- Pressure tube and track of a rodless air cylinder, 8 bar; 1,500 a year. Heights are from its base.
- Two joined pistons, 24.8 mm across and 107 mm long overall, travel 100 mm on an axis at 25.5. End stops reach 6.5 mm in from each end. The seals suit a 25 mm bore.
- A 3.6 mm neck joins the pistons to a carriage above; 4.2 mm guide shoes run with it.
- Caps, 43 mm square: four M4 screws each, 11.3 mm deep, on a 33 mm square centred at 21.5. Their 5 mm air holes at 7.5 must be connected.
- Inner band: 8 mm wide, shoulders at 38.9, then a 4.4 mm rib with 0.3 mm beads at 39.8.
- Outer band: 9 mm wide, at 42, on two magnet strips 1.5 × 1 mm.
- Sliding strips press on the top, at 43, with 300 N.
- Switch slots in both sides: mouth 5.3, inside 6.5, depth 4.5 mm.

The length follows from the travel: 100 + 107 + 2 × 6.5 = 220 mm. Nearly everything else runs the full length, so I extrude it in 6063-T6, with bore, air passage, switch slots and screw cores in one section, and anodise it against wear. It is ordered as cylinder tube, with the finished bore to H12, 25.00 to 25.21 mm: the pistons have only 0.1 mm a side, and would bind in a bore under size.

The slot is 4.4 mm wide. That leaves the shoes 0.1 mm a side and the neck 0.4 mm, so the shoes touch first. A 1.2 mm web keeps the slot shut in the extrusion and is then milled out. Small ridges in the slot catch the inner band's beads.

The outer band lies in a recess 9.4 mm wide. The slot's walls end at 41.6, 0.4 mm under the band, so it always rests on its magnets.

Hollows beside and under the bore save metal. The M4 threads are 13 mm deep, 1.7 mm more than the screws reach. Bore, slot and band seat get 30° lead-ins at both ends, so that seals and band enter undamaged.

The model, in FreeCAD:

```python
"""Barrel."""

import math
import FreeCAD as App
import Part
from FreeCAD import Vector

LENGTH, SIDE, CAP = 260, 43, 20
BARREL = LENGTH - 2 * CAP
MID = SIDE / 2
BORE, AXIS_Z = 25, 25.5
TIE_PITCH = 33  # cap screws, on a square
TIES = [(y * TIE_PITCH / 2, MID + z * TIE_PITCH / 2) for y in (-1, 1) for z in (-1, 1)]
M4 = (4, 0.7)
LEAD = 0.6  # a countersink is this much wider than its thread
LOBE_R = 3
VEE_AT, VEE_W, VEE_DEEP = 14.2, 5.2, 2.8  # a groove on both sides of each corner lobe
TEE_Z, TEE_MOUTH, TEE_W, TEE_LIP, TEE_DEEP = 18, 5.3, 6.5, 1, 4.5  # T-slot for standard cylinder switches
FLUTE_Z, FLUTE_W, FLUTE_DEEP = 28.3, 5.4, 1  # shallow groove along the sides
RECESS_W, RECESS_Z = 9.4, 42  # the outer band lies here, on its magnet strips
FIN_Z = 41.6  # the slot's walls end lower, so that the band always lies on its magnet strips
SLOT, SLOT_WEB = 4.4, 1.2  # the slot is extruded shut by a web, and milled open
STRIP_H = 1
STRIP_GROOVE = 1.7
STRIP_Y = (RECESS_W - STRIP_GROOVE) / 2
PASSAGE, PASSAGE_Z = 5, 7.5  # air way to the far end
SIDE_VOID = [(15.4, 24.6), (18.7, 24.6), (18.7, 31.6), (16.6, 33.5), (13.4, 33.5), (15.4, 29)]
LOW_VOID = [(5.2, 2.6), (11, 2.6), (12.6, 7.8), (12.6, 11.8), (11, 11.8), (5.2, 9.4)]  # the band's seat opens 0.12 at 8 bar
VOID_R = 1
TIE_CORE, TIE_TAP = 3.3, 13
BORE_LEAD, BORE_LEAD_ANGLE = 0.6, 30  # lead-in for the seals
SLOT_LEAD, SEAT_LEAD_D, SEAT_LEAD_Z = 0.4, 10.6, 34.5  # lead-ins for the guide shoes and the inner band, at the same angle
BAND_W = 8
BAND_SHOULDER_Z = 38.9
RIDGE_Z, BEAD, BEAD_Z = 39.4, 0.3, 39.8  # a bead on each side of the inner band's rib snaps over a ridge in the slot, and holds the band up without air
LIP_Z = AXIS_Z + math.sqrt(BORE**2 - BAND_W**2) / 2
X = Vector(1, 0, 0)


def both(half):
    """An outline from its right half."""
    return [*half, *[(-y, z) for y, z in reversed(half)]]


def polygon(outline, r=0):
    """A face across the barrel from its (y, z) corners, rounded to r."""
    points = [Vector(0, y, z) for y, z in outline]
    if not r:
        return Part.Face(Part.makePolygon([*points, points[0]]))
    corners = []
    for i, point in enumerate(points):
        a = (points[i - 1] - point).normalize()
        b = (points[(i + 1) % len(points)] - point).normalize()
        half = a.getAngle(b) / 2
        reach = r / math.tan(half)
        middle = point + (a + b).normalize() * (r / math.sin(half) - r)
        corners.append((point + a * reach, middle, point + b * reach))
    edges = []
    for i, corner in enumerate(corners):
        edges.append(Part.makeLine(corners[i - 1][2], corner[0]))
        edges.append(Part.Arc(*corner).toShape())
    return Part.Face(Part.Wire(edges))


def rectangle(y, z, width, height, r=0):
    """A rectangle across the barrel, centred on (y, z)."""
    w, h = width / 2, height / 2
    return polygon([(y - w, z - h), (y + w, z - h), (y + w, z + h), (y - w, z + h)], r)


def circle(y, z, d):
    """A disc across the barrel."""
    return Part.Face(Part.Wire([Part.Circle(Vector(0, y, z), X, d / 2).toShape()]))


SNAP = [(SLOT / 2, BAND_SHOULDER_Z), (SLOT / 2, RIDGE_Z), (SLOT / 2 + BEAD, BEAD_Z)]  # ridge and bead, alike in slot and band


def barrel_section():
    cuts = []
    for at in (MID - VEE_AT, MID + VEE_AT):
        vee = polygon([(MID, at - VEE_W / 2), (MID, at + VEE_W / 2), (MID - VEE_DEEP, at)])
        cuts += [vee.rotated(Vector(0, 0, MID), X, angle) for angle in (0, 90, 180, 270)]
    for side in (-1, 1):
        cuts += [
            rectangle(side * MID, TEE_Z, 2 * TEE_LIP, TEE_MOUTH),
            rectangle(side * (MID - (TEE_LIP + TEE_DEEP) / 2), TEE_Z, TEE_DEEP - TEE_LIP, TEE_W, 0.4),
            rectangle(side * MID, FLUTE_Z, 2 * FLUTE_DEEP, FLUTE_W, 0.4),
            rectangle(side * STRIP_Y, RECESS_Z - STRIP_H / 2, STRIP_GROOVE, STRIP_H),
        ]
        cuts += [polygon([(side * y, z) for y, z in void], VOID_R) for void in (SIDE_VOID, LOW_VOID)]
    cuts.append(circle(0, AXIS_Z, BORE))
    web = FIN_Z - SLOT_WEB
    cuts.append(polygon(both([(BAND_W / 2, AXIS_Z), (BAND_W / 2, LIP_Z), *SNAP, (SLOT / 2 + BEAD, web - BEAD), (SLOT / 2, web)])))
    cuts.append(rectangle(0, (FIN_Z + SIDE) / 2, RECESS_W, SIDE - FIN_Z))
    cuts.append(circle(0, PASSAGE_Z, PASSAGE))
    cuts += [circle(y, z, TIE_CORE) for y, z in TIES]
    return rectangle(0, MID, SIDE, SIDE, LOBE_R).cut(cuts).Faces[0]


steep, lead = math.tan(math.radians(BORE_LEAD_ANGLE)), SLOT / 2 + SLOT_LEAD
barrel = barrel_section().translated(Vector(-BARREL / 2, 0, 0)).extrude(Vector(BARREL, 0, 0))
barrel = barrel.cut(Part.makeBox(BARREL, SLOT, SLOT_WEB, Vector(-BARREL / 2, -SLOT / 2, FIN_Z - SLOT_WEB)))

# threads and lead-ins of one end
end = []
for y, z in TIES:
    end.append(Part.makeCylinder(M4[0] / 2, TIE_TAP, Vector(BARREL / 2 - TIE_TAP, y, z), X))
    end.append(Part.makeCone(M4[0] / 2, (M4[0] + LEAD) / 2, LEAD / 2, Vector(BARREL / 2 - LEAD / 2, y, z), X))
deep = 2 * BORE_LEAD / steep
end.append(Part.makeCone(BORE / 2 - BORE_LEAD, BORE / 2 + BORE_LEAD, deep, Vector(BARREL / 2 - deep, 0, AXIS_Z), X))
deep = (SEAT_LEAD_D - SLOT) / 2 / steep
end.append(Part.makeCone(SLOT / 2, SEAT_LEAD_D / 2, deep, Vector(BARREL / 2 - deep, 0, SEAT_LEAD_Z), X))
wedge = [
    Vector(BARREL / 2, -lead, SEAT_LEAD_Z),
    Vector(BARREL / 2, lead, SEAT_LEAD_Z),
    Vector(BARREL / 2 - lead / steep, 0, SEAT_LEAD_Z),
]
end.append(Part.Face(Part.makePolygon([*wedge, wedge[0]])).extrude(Vector(0, 0, SIDE - SEAT_LEAD_Z)))

for angle in (0, 180):
    for tool in end:
        barrel = barrel.cut(tool.rotated(Vector(0, 0, 0), Vector(0, 0, 1), angle))

result = barrel.removeSplitter()
Part.show(result)
```
